The lowest rear cover of a robot's upright spine, needed 30 times a year, closes the space between two rubber corner strips and lies under two handles that are pulled with 250 N. From the middle of its foot, the spine's corners are 121 mm to each side; a rib with M4 threads at ±103 mm stands behind the foot at a height of 10 mm, the next cover, 1.5 mm thick and flush with this one, begins at 412 mm, and both share M4 threads at ±103 mm and 422 mm in a rib set 3 mm in from the outer surface. A 19 mm push button sits at 34 mm, the handles' M6 screws at ±60 mm and heights of 143 and 321 mm, an M3 screw at 247 mm on the centreline, and a stiff plate 1.5 mm behind the outer surface takes the handles' load; the strips' barbs need extra room beside the overlap.

The stiff plate behind takes the handle pull, so the panel is only clamped between handle and plate. Sheet of 1.5 mm fills exactly that gap. It is 5052-H32 aluminium, which bends without cracking, and is laser-cut and powder coated.

The top edge is the one difficult place. The panel must lie flush with the next one and yet share its screws. So it is joggled inward by its own thickness between 403 and 411 mm, and runs on behind the next panel to 432 mm. One pair of screws then holds both sheets, and no open slit leads inside.

The panel is 232 mm wide, which leaves 5 mm to each corner for the rubber strip's stem. The lap is cut 3.5 mm narrower on each side, because the strip's barb needs that room where the sheet lies deeper.

All holes are cut flat, before bending: 4.5 mm at the corners, 6.6 mm for the handles, 3.4 mm for the M3 screw and 19.2 mm for the button.

The model, in build123d:

```python
"""Lower back panel."""

from build123d import *

SEAM_GAP = 0.5
DECK_Z = 405
BACK_X = 121
PANEL_T = 1.5
PANEL_MARGIN = 5
TIERS = (DECK_Z, 817, 1231, 1652)
BACK_W = 2 * (BACK_X - PANEL_MARGIN)
BACK_SCREW_X = 103
PANEL_EDGE = 10
JOGGLE = 9
RIB_H = 20
LAP_NOTCH = 3.5
START_Z = 439
HANDLE_X = 60
HANDLE_Z = 637
HANDLE_PITCH = 178
HANDLE_STUD_Z = 652
CLEAR = {3: 3.4, 4: 4.5, 5: 5.5, 6: 6.6, 8: 9}
DOWN = (Align.CENTER, Align.CENTER, Align.MAX)
TO_BACK = Rot(90, 0, 0)
CUT = Mode.SUBTRACT


def within(frames, places):
    return [frame * place for frame in frames for place in places]


def bore(places, d, depth):
    """Holes in the part being built, down the -z of each place."""
    with Locations(*places):
        Cylinder(d / 2, depth, align=DOWN, mode=CUT)


def span(width):
    return (-width / 2, width / 2)


def folded(line, t, plane):
    """Section of a sheet that lies to the left of a line, with inside bend radii of one thickness."""
    near = [Vector(p) for p in line]
    ways = [(b - a).normalized() for a, b in zip(near, near[1:])]
    lefts = [Vector(-w.Y, w.X) for w in (ways[0], *ways, ways[-1])]
    far = [p + (a + b) * (t / (1 + a.dot(b))) for p, a, b in zip(near, lefts, lefts[1:])]
    with BuildSketch(plane) as section:
        Polygon(*near, *reversed(far), align=None)
        for k in range(1, len(near) - 1):
            outside, inside = (near[k], far[k]) if ways[k - 1].cross(ways[k]).Z > 0 else (far[k], near[k])
            fillet(section.vertices().sort_by_distance(inside)[0], t)
            fillet(section.vertices().sort_by_distance(outside)[0], 2 * t)
    return section.sketch


def on_panels(frames, x, rows, inset=0):
    """Screw places on panels, whose outsides face the -y of their frames."""
    return within(frames, [Pos(s * x, inset, z) * TO_BACK for z in rows for s in (1, -1)])


def panel(tier, width, screw_x):
    """Its outside lies on y = 0, its foot on z = 0. The lowest is joggled to lap behind the next."""
    height = TIERS[tier + 1] - TIERS[tier]
    lap = [(PANEL_T, height + RIB_H), (PANEL_T, height - 1), (0, height - JOGGLE)] if tier == 0 else [(0, height - SEAM_GAP)]
    with BuildPart() as sheet:
        extrude(folded([*lap, (0, 0)], PANEL_T, Plane.YZ), width / 2, both=True)
        if tier == 0:
            with BuildSketch(Plane.XZ):  # the lap is narrower, to leave room for the corner strip's barb
                edge, top = width / 2, height + RIB_H
                Polygon((edge, height - JOGGLE + 1), (edge, top), (edge - LAP_NOTCH, top), (edge - LAP_NOTCH, height - 2), align=None)
                mirror(about=Plane.YZ)
            extrude(amount=-2 * PANEL_T, mode=CUT)
        rows = (PANEL_EDGE, height + (PANEL_EDGE if tier == 0 else -PANEL_EDGE))
        bore(on_panels([Pos()], screw_x, rows), CLEAR[4], 2 * PANEL_T)
    return sheet.part


def back_holes(tier, points, d):
    bore([Pos(x, 0, z - TIERS[tier]) * TO_BACK for x, z in points], d, PANEL_T)


HANDLE_BOLTS = [(x, HANDLE_Z + z) for x in span(2 * HANDLE_X) for z in span(HANDLE_PITCH)]

with BuildPart() as back:
    add(panel(0, BACK_W, BACK_SCREW_X))
    back_holes(0, [(0, START_Z)], 19.2)
    back_holes(0, HANDLE_BOLTS, CLEAR[6])
    back_holes(0, [(0, HANDLE_STUD_Z)], CLEAR[3])

result = back.part
```
